A drone's battery wears an insulating jacket for flights at −20 °C. This piece closes the jacket's front end. It is sewn to a cloth sleeve, 106 mm wide and 74 mm high outside, with corners of 12 mm radius and cloth 1 mm thick. Inside, a foam pad of 88 × 56 × 8 mm is glued to its middle.

The pack goes in from the tail with this end leading, between posts that leave 2 mm on each side, and comes to rest against two upright metal edges, 3 mm wide and about 43 mm apart. In a hard stop the 2 kg battery presses on them with 59 N. The sleeve starts 12 mm behind those edges. Sixty a year.

The end must be soft enough to sew and must hold its shape while it is pushed between the posts. I make it of the same 1 mm cloth as the sleeve, fitted over a block of the lining's shape. Cloth that is only stretched would pleat at the corners and spring back off the block, so a dart is cut out of each corner, about 12 mm wide at the rim, and sewn shut edge to edge. One simple block serves all 60 a year.

It is a shallow cap, 106 × 74 mm outside and 12 mm deep, with the sleeve's 12 mm corners, so the two meet flush at the seam. The front edge is rounded to 9 mm all round. That guides the pack between posts with only 2 mm to spare, where a square edge would catch. The last 3 mm of the side is straight, to line up with the sleeve.

The front stays flat in the middle, where the foam pad is glued. The pad spreads the 59 N from the two metal edges, so the cloth only has to resist rubbing there.

The part in CadQuery (millimetres):

```python
"""Jacket nose. The seam lies on z = 0 and the front on z = 12; x runs along the height, y along the width."""

import cadquery as cq

JACKET_W = 106
JACKET_H = 74
JACKET_R = 12
CLOTH_T, CAP_L, CAP_R = 1, 12, 9


cap = (
    cq.Workplane("XY")
    .rect(JACKET_H, JACKET_W)
    .extrude(CAP_L)
    .edges("|Z")
    .fillet(JACKET_R)
    .faces(">Z")
    .edges()
    .fillet(CAP_R)
    .faces("<Z")
    .shell(-CLOTH_T)
)

result = cap
```
